Design the short link that holds up the front of a deck chair's armrest. One design should serve both sides; we need 2,000 a year.

Its two pivots are 185 mm apart. At the foot it turns on an 8 mm pin held by the seat rail on its inner side; that pin's screw head, 14.5 x 3 mm, comes on the outer face. At the top it turns on an 8 mm pin held by the armrest on its outer side, with a 14.5 x 2 mm head on the inner face. Rail and armrest faces are 26 mm apart, and a 2 mm washer fills each gap. Hands and clothes pass the heads, so neither may stand out.

The link turns through about 75° on folding. Another rail then comes to rest on its foot, and must get within 20 mm of the pivot's axis.

Loads at the top: up to 530 N along the link, 100 N sideways. Rain and sun all summer.

Between the washers there is room for 22 mm of wood, and I use all of it, since the sideways push bends the link in its thin direction. At the foot that is 100 N x 185 mm = 18.5 Nm. Counting only the 19 mm of width beside the counterbore, the stress is about 13 MPa, which is easy for teak.

The width is 34 mm with half-round ends. The other rail can come within 17 mm of the pivot's axis, and 13 mm of wood remains round each hole.

Both holes are 8.2 mm, so the link turns freely on its pins. Each has a 15 mm counterbore, 3.2 mm deep, on the face where the head comes: outside at the foot, inside at the top. Turned over, the same piece fits the other side. It is routed from strip on both faces, with 4 mm rounded edges, and oiled.

The weak spot is the wood under the foot's screw head, which a hard sideways push may mark.

CAD program (CadQuery, mm):

```python
"""Arm post."""

import cadquery as cq

THICK = 22
WIDE = 38
POST_WIDE = 34
EASE = 4
POST_LONG = 185
PIN_HOLE = 8.2
HEAD_HOLE, HEAD_SUNK = 15, 3
PLAY = 0.2  # under each head, set by the pin's length
SINK = HEAD_SUNK + PLAY


def round_ended(start, end, wide=WIDE):
    return cq.Workplane("XY").center((start + end) / 2, 0).slot2D(end - start + wide, wide)


def eased(outline, radius=EASE):
    """A board with rounded edges, below z = 0: that is the link's inner face."""
    return outline.extrude(-THICK).faces("|Z").edges().fillet(radius)


post = (
    eased(round_ended(0, POST_LONG, POST_WIDE))
    .faces(">Z")
    .workplane(origin=(POST_LONG, 0, 0))
    .cboreHole(PIN_HOLE, HEAD_HOLE, SINK)
    .faces("<Z")
    .workplane(origin=(0, 0, 0))
    .cboreHole(PIN_HOLE, HEAD_HOLE, SINK)
)

result = post
```
